- One of two arms that carry a 2.4 kg tablet unit in front of a robot's chest. This one stands on the robot's right.
- Datum: the chest's mounting face, at the centre of its cable hole. Forward is out of the face; x is the distance to the right.
- Chest: M5 threads at x 31, 20 above and below centre. The hole's rubber lip has a radius of 23.
- Tablet bracket: its side flange has its inner face at x 47, with M4 clearance holes 141.3 forward and 13.1 down, and 133.6 forward and 17.9 up, reached from outside.
- The bracket's back plate leans back 14 degrees and passes 153 forward at 6 up.
- The arm passes a window in the chest cover that ends at x 50 and 34 above and below centre.
- Leads to the tablet run along the inside and need holding.
- A 50 N press on the unit's far edge pulls this arm forward with 150 N; 50 N sideways is shared by both arms.
- 200 a year.

An L of 3 mm steel, laser-cut with one bend, joins the two faces directly. It is powder-coated, since it shows behind the tablet.

The leg is 60 mm high, which leaves 4 mm to the window above and below. Its outer face lies at x 47, flat against the bracket. The foot turns inward and stops 0.5 mm short of the rubber lip.

The 150 N pull acts 14.5 mm from the foot's screws. Across the 49 mm left between the holes, that is about 30 MPa. Sideways, 25 N at the screen, some 180 mm out, gives about 50 MPa at the bend, and as much at the cable ties' slots. When the push is inward, the foot takes the same moment across the 49 mm between its holes, at about 60 MPa.

The front edge is cut at the tablet's 14 degrees, 5 mm behind the bracket's plate, so it clears that plate's bends. Press-in M4 nuts let the screen screws go in from outside. Two pairs of slots leave bridges for cable ties.

The model, in build123d:

```python
"""Right screen arm, in the robot's coordinates: forward is -y, the robot's right is -x, and z is the height above the floor.

The brief's datum lies at (0, -56, 1108).
"""

import functools
from build123d import *

TABLET, TABLET_AT, TABLET_LEAN = (384, 236, 18), (0, -240, 1122), 14
TABLET_HUMP = (200, 130, 12)
SHEET = 3
CLEAR = {3: 3.4, 4: 4.5, 5: 5.5, 6: 6.6, 8: 9, 10: 11}
CLINCH = {3: 4.2, 4: 5.4, 5: 6.4}  # holes for press-in nuts
SIDES = (1, -1)  # left, right


def both(*points):
    """The points and their mirror images across x = 0."""
    return [(side * x, *rest) for x, *rest in points for side in SIDES]


POST = 20
POST_Y = (-40, 34)
FRAME_FRONT = POST_Y[0] - POST / 2
GROMMET_HOLE = 40
RANGER_LEAD_HOLE = 16
GROMMETS = {GROMMET_HOLE: (32, 46), RANGER_LEAD_HOLE: (12, 21)}  # bore, lip
PANEL_Y = FRAME_FRONT - SHEET
CHEST_HOLE_Z = 1108
CHEST_SCREWS = both((31, 1088), (31, 1128))
SCREEN_X, SCREEN_H, SCREEN_SCREWS = 47, 60, ((48, -16), (48, 16))  # arm and tablet bracket meet at x; screws behind the tablet's face and above its middle
SCREEN_TIE_Y, SCREEN_TIE_Z = -125, (1094, 1122)
LOW = (Align.CENTER, Align.CENTER, Align.MIN)
UP = (0, 0, 1)
FRONT = (0, -1, 0)
LEFT = (1, 0, 0)


def aim(at, way=UP):
    """The place at a point whose z points that way; x stays x, or else is y."""
    return Plane(at, x_dir=(0, 1, 0) if way[0] else (1, 0, 0), z_dir=way).location


def rod(at, way, d, length, mode=Mode.ADD):
    with Locations(aim(at, way)):
        Cylinder(d / 2, length, align=LOW, mode=mode)


def bore(at, way, d, length):
    rod(at, way, d, length, Mode.SUBTRACT)


def bent(thickness, *corners):
    """The section of bent sheet along its middle line; the inner radius is one thickness."""
    with BuildSketch() as section:
        with BuildLine():
            FilletPolyline(*corners, radius=1.5 * thickness)
        trace(line_width=thickness)
    return section.sketch.clean()


def tie_slots(ties, mode=Mode.SUBTRACT):
    """Pairs of slots that leave a bridge for a cable tie."""
    with Locations(*[Pos(x, y) * Rot(0, 0, heading) for x, y, heading in ties]):
        with Locations((0, 6), (0, -6)):
            SlotOverall(12, 5.5, mode=mode)


def chest_holes():
    for x, z in CHEST_SCREWS:
        bore((x, PANEL_Y, z), FRONT, CLEAR[5], 2 * SHEET)


TABLET_PLACE = Pos(*TABLET_AT) * Rot(90 - TABLET_LEAN, 0, 0)  # the tablet's face is its z = 0, and its back lies below
SCREEN_POINTS = [tuple((TABLET_PLACE * Pos(0, up, -behind)).position)[1:] for behind, up in SCREEN_SCREWS]
HUMP_Z = -TABLET[2] - TABLET_HUMP[2]


@functools.cache
def make_left_screen_arm():
    x, back = SCREEN_X - SHEET / 2, PANEL_Y - 1.5 * SHEET
    with BuildPart() as arm:
        extrude(Plane.XY.offset(CHEST_HOLE_Z) * bent(SHEET, (GROMMETS[GROMMET_HOLE][1] / 2 + 0.5, back), (x, back), (x, -230)), amount=SCREEN_H / 2, both=True)
        split(bisect_by=Plane(TABLET_PLACE).offset(HUMP_Z - 7), keep=Keep.BOTTOM)
        chest_holes()
        for y, z in SCREEN_POINTS:
            bore((0, y, z), LEFT, CLINCH[4], SCREEN_X)
        with BuildSketch(Plane.YZ):
            tie_slots([(SCREEN_TIE_Y, z, 0) for z in SCREEN_TIE_Z], Mode.ADD)
        extrude(amount=SCREEN_X, mode=Mode.SUBTRACT)
    return arm.part


with BuildPart() as arm:
    add(make_left_screen_arm())
    mirror(about=Plane.YZ, mode=Mode.REPLACE)

result = arm.part
```
